- Horizontal member that ties two posts of a laboratory frame together, at their heads or at their feet.
- Datum: the rail's middle. The posts are 40 x 40 mm with centres at ±520 mm. Each has an M8 thread, 22 mm deep, in the end that meets the rail.
- At the feet, corner brackets join its upright side, the one toward the middle of the frame, to the two rails that butt against it, with M8 slot nuts for an 8 mm slot, at places set during assembly.
- Nothing may stand proud of the outer face, which is the foot or the top of the frame.
- Sideways push at the top of the frame: 25 N, shared by four posts 1 m long, or about 3 N m at each joint.
- Length available: 1,200 mm. Dry, indoors.
- 40 a year.

Brackets that are placed at assembly call for a slot along the whole length, so the rail is 40 x 40 mm slotted aluminium extrusion. It is sawn to 1,080 mm, flush with the outsides of both posts.

At ±520 mm a 9 mm hole runs through for an M8 screw into the post's end. A 14 mm counterbore, 13 mm deep, takes the screw head down to the solid core of the profile. An 8 mm high head then lies 5 mm below the outer face.

Tightened to 18 N m, the screw pulls with about 18 / (0.2 x 0.008) = 11 kN. On this section that keeps the joint shut up to nearly 90 N m, far above the 3 N m it sees. The two holes are the only machining after the saw.

The part in build123d (millimetres):

```python
"""Top rail, also used at the feet. It is drawn along z about its middle; +x is its outer face."""

import math
from build123d import *

DOWN = (Align.CENTER, Align.CENTER, Align.MAX)
CLEAR = {2.5: 3.0, 3: 3.4, 4: 4.5, 5: 5.5, 6: 6.6, 8: 9.0}  # clearance holes
PROFILE, PROFILE_R = 40, 3
SLOT, SLOT_LIP, SLOT_ROOM = 8.2, 2.5, 20
PROFILE_CORE, PROFILE_BORE, PROFILE_WEB, PROFILE_VOID = 14, 6.8, 1.8, 6.4
OPENING = 1000
POST_AT = (OPENING + PROFILE) / 2
TOP_RAIL_L = OPENING + 2 * PROFILE
END_THREAD, FRAME_COUNTERBORE = 22, 14


def profile_section():
    face, core, web = PROFILE / 2, PROFILE_CORE / 2, PROFILE_WEB / math.sqrt(2)
    half = [(core, core - web), (SLOT_ROOM / 2 + web, SLOT_ROOM / 2), (face - SLOT_LIP, SLOT_ROOM / 2), (face - SLOT_LIP, SLOT / 2), (face + 1, SLOT / 2)]
    with BuildSketch() as section:
        RectangleRounded(PROFILE, PROFILE, PROFILE_R)
        with PolarLocations(0, 4):
            Polygon(*[(x, -y) for x, y in half], *half[::-1], align=None, mode=Mode.SUBTRACT)
        apart = PROFILE - 2 * PROFILE_WEB - PROFILE_VOID
        with GridLocations(apart, apart, 2, 2):
            RectangleRounded(PROFILE_VOID, PROFILE_VOID, PROFILE_R - PROFILE_WEB, mode=Mode.SUBTRACT)
        Circle(PROFILE_BORE / 2, mode=Mode.SUBTRACT)
    return section.sketch


length = TOP_RAIL_L
tapped = False
cross_holes = (-POST_AT, POST_AT)

section = profile_section()
with BuildPart() as member:
    extrude(section, length / 2, both=True)
    if tapped:
        with Locations(Pos(0, 0, length / 2), Rot(180, 0, 0) * Pos(0, 0, length / 2)):
            Cylinder(8 / 2, END_THREAD, align=DOWN, mode=Mode.SUBTRACT)
    for z in cross_holes:
        with Locations(Pos(PROFILE / 2, 0, z) * Rot(0, 90, 0)):
            CounterBoreHole(CLEAR[8] / 2, FRAME_COUNTERBORE / 2, (PROFILE - PROFILE_CORE) / 2, PROFILE)

result = member.part
```
